Please design the bottom cover of a pipette stand, 20,000 a year. Take its underside as datum, with heights upward.

- It closes an opening 152.8 mm across.
- A flat steel disc of 0.9 kg, 138 mm across and 8 mm thick, rests on it at 2.5 mm, and ribs in the stand stop the disc at 10.5 mm. The disc has four 12 mm holes at 50 mm radius.
- Through those holes, four 2.9 × 13 mm screws clamp the cover to bosses that end at 5.7 mm. The screw heads are 5.5 mm across and 2.4 mm high, and must not stand proud.
- Eight self-adhesive rubber feet, 12 mm across and 2 mm thick, sit at 69 mm radius.
- A countersunk M6 screw, with a head 13.44 mm across, passes through the centre into the disc and is stored there flush. The disc's threaded hole is countersunk to 9 mm, for the end of the head that reaches past the cover.

When the stand hangs under a shelf, this screw presses disc, cover and feet together with about 420 N, and the four screws share a 60 N pull. It gets wiped with ethanol and bleach.

A flat ABS disc, 152 mm across and 2.5 mm thick, is enough, because the steel lies flat on it and reaches out to the middle of the feet. The cover is squeezed more than it is bent.

The screw heads are nearly as high as the plate is thick, so each sits in a cup that rises 2.9 mm into the steel disc's hole. The cup is 11 mm across outside, has a 7 mm recess 2.7 mm deep, and keeps a 2.7 mm floor under the head. It stops 0.3 mm short of the boss, so the screws clamp the steel and not the cup.

Recesses 0.5 mm deep and 12.4 mm wide locate the feet. The centre hole is 9 mm, countersunk to 13.44 mm, so the stored screw closes it. Nothing is undercut. A plain two-part injection mould makes it, with an edge gate on the rim where the stand hides it.

The model, in CadQuery:

```python
"""Cover. The ballast lies flat on it, over the feet. On the bench the shelf screw is kept in the middle hole, and shuts it."""

import cadquery as cq

WALL = 2.5
THIN_WALL = 2
DRAFT = 1
COVER_R = 76
COVER_Z = 1.5
SCREWS = 4
SCREW_R = 50
SCREW_Z = 4.2
CLEAR_D = 3.4
CUP_D = 7
CUP_H = 5.4
FEET, FEET_R, FOOT_D, FOOT_H = 8, 69, 12, 2
MOUNT_HEAD = 13.44
MOUNT_SINK = 9

cover = (
    cq.Workplane("XY")
    .circle(COVER_R)
    .extrude(WALL, taper=DRAFT)
    .polarArray(SCREW_R, 0, 360, SCREWS)
    .circle(CUP_D / 2 + THIN_WALL)
    .extrude(CUP_H, taper=DRAFT)
    .polarArray(SCREW_R, 0, 360, SCREWS)
    .circle(CUP_D / 2)
    .cutBlind(SCREW_Z - COVER_Z, taper=DRAFT)
    .polarArray(SCREW_R, 0, 360, SCREWS)
    .circle(CLEAR_D / 2)
    .cutThruAll()
    .polarArray(FEET_R, 180 / FEET, 360, FEET)
    .circle(FOOT_D / 2 + 0.2)
    .cutBlind(FOOT_H - COVER_Z)
)

result = (
    cover.faces("<Z")
    .workplane(origin=(0, 0, 0))
    .cskHole(MOUNT_SINK, MOUNT_HEAD, 90)
)
```
